- Joins a drone's landing leg to its skid, at right angles.
- Datum: where the two axes cross.
- Skid: 16 mm tube that runs right through, with a 3.4 mm cross hole at datum, square to both axes.
- Leg: 25 mm tube with a 1 mm wall. It ends 12 mm from datum and has a 4.5 mm cross hole at 32 mm, parallel to the skid's.
- Foam sleeves on the skid, 34 mm across, touch the ground. The part must stay above it. One sleeve begins 20 mm from datum along the skid.
- The leg leans 21° from vertical, square to the skid.
- Load: 200 N straight up from the skid in a hard landing.
- Mud, stones, spray mist.
- 960 a year.

Two crossing bores and 960 pieces a year point to injection moulding. Glass-filled nylon takes knocks and doesn't corrode. The mould has two halves, a slide for the leg's bore and one for the skid's.

Of the 200 N, 187 N runs along the leg. The bore steps in at 12 mm to a ledge that supports the tube's whole end: 187 N on 75 mm² is 2.5 MPa. The cross bolt keeps the leg from pulling out or turning. Below the ledge the core continues as a hollow, which avoids a thick lump that would sink.

The leg's barrel is 29.6 mm across and reaches 46 mm up, with 2.25 mm of wall round a 25.1 mm bore. The skid's is 22 mm across and 38 mm long, so it stops 1 mm short of the foam and stays 6 mm above the ground. Drafted 9 mm bosses give the bolt heads and nuts flat seats.

CAD program (FreeCAD, mm):

```python
"""Skid tee."""

import math

import FreeCAD as App
import Part
from FreeCAD import Vector

SOCKET_PLAY = 0.1  # of a drawn tube, which holds 0.05 each way, in its socket
LEAD_IN = 0.5
CLEAR = {3: 3.4, 4: 4.5}  # clearance holes
POD_DRAFT = 2
SKID_D = 16
LEG_D = 25
LEG_FROM = 12
LEG_BOLTS = (32, 372)
FOOT_FLAT = 16.5
FOOT_D, FOOT_H, FOOT_BAR_D, FOOT_BAR_L, FOOT_BAR_FLAT, FOOT_BOSS_D, FOOT_CORE_D = 29.6, 46, 22, 38, 12.5, 9, 21


def tan(degrees):
    return math.tan(math.radians(degrees))


def foot_cores():
    """What the tee's two slides form: the leg's bore, and the skid's."""
    bore = (LEG_D + SOCKET_PLAY) / 2
    leg = Part.makeCone(FOOT_CORE_D / 2 - 2, FOOT_CORE_D / 2, LEG_FROM - SKID_D / 4, Vector(0, 0, SKID_D / 4))
    leg = leg.multiFuse([
        Part.makeCylinder(bore, FOOT_H - LEAD_IN - LEG_FROM, Vector(0, 0, LEG_FROM)),
        Part.makeCone(bore, bore + LEAD_IN, LEAD_IN, Vector(0, 0, FOOT_H - LEAD_IN)),
    ])
    skid = Part.makeCylinder((SKID_D + SOCKET_PLAY) / 2, FOOT_BAR_L, Vector(0, -FOOT_BAR_L / 2, 0), Vector(0, 1, 0))
    return leg, skid


tee = Part.makeCone(FOOT_BAR_D / 2 - 1, FOOT_D / 2, LEG_FROM)
tee = tee.fuse(Part.makeCylinder(FOOT_D / 2, FOOT_H - LEG_FROM, Vector(0, 0, LEG_FROM)))
tee = tee.fuse(Part.makeCylinder(FOOT_BAR_D / 2, FOOT_BAR_L, Vector(0, -FOOT_BAR_L / 2, 0), Vector(0, 1, 0)))
for z, flat in ((0, FOOT_BAR_FLAT), (LEG_BOLTS[0], FOOT_FLAT)):
    for s in (1, -1):
        tee = tee.fuse(Part.makeCone(FOOT_BOSS_D / 2 + flat * tan(POD_DRAFT), FOOT_BOSS_D / 2, flat, Vector(0, 0, z), Vector(s, 0, 0)))
tee = tee.removeSplitter()
for core in foot_cores():
    tee = tee.cut(core)
for z, d in ((0, CLEAR[3]), (LEG_BOLTS[0], CLEAR[4])):
    tee = tee.cut(Part.makeCylinder(d / 2, 2 * FOOT_D, Vector(-FOOT_D, 0, z), Vector(1, 0, 0)))

result = tee.removeSplitter()
Part.show(result)
```
